A gripper's base plate bolts to a robot's ISO 9409 tool flange. Something must centre the one on the other each time the gripper is changed.

Requirements:
- The flange has a recess 31.5 mm in diameter and 6 mm deep.
- The plate is 8 mm thick aluminium, with a through bore of 31.5 mm on the same axis. Its far face must stay flat.
- Four screws clamp the joint and a separate pin sets the angle. This part only locates, against about 50 N sideways while the screws are open.
- It stays with the plate when the gripper comes off.
- The gripper has a tight mass limit.
- 50 a year.

Two bores of the same size in line can share one plain ring, so the plate needs no raised spigot and can be milled from stock of its own thickness.

The ring is turned from 6061-T6 to 31.48 mm, a clearance of 0.02 mm in both bores. It is 13 mm long: 8 mm fill the plate flush with its far face and are bonded there, and 5 mm enter the flange. As the recess is 6 mm deep, 1 mm stays free and the two faces clamp flat on each other.

A 22 mm bore leaves a wall of 4.7 mm, ample for 50 N, and brings the mass to about 14 g, half that of a solid disc. Chamfers of 0.5 mm on all edges help it into the recess when the gripper is offered up by hand.

The part in OpenSCAD (millimetres):

```openscad
// Centring ring.

$fn = 96;

LEAD = 0.5; // lead-in chamfer
ISO_RECESS = 31.5;
TOOL_T = 8;

// A tube's lathe profile with all four corners chamfered.
module sleeve(r0, r1, z0, z1, lead = 0.3) {
    polygon([
        [r0, z0 + lead], [r0 + lead, z0],
        [r1 - lead, z0], [r1, z0 + lead],
        [r1, z1 - lead], [r1 - lead, z1],
        [r0 + lead, z1], [r0, z1 - lead]
    ]);
}

module centring_ring() {
    rotate_extrude()
        sleeve(11, ISO_RECESS / 2 - 0.01, -TOOL_T, 5, LEAD);
}

centring_ring();
```
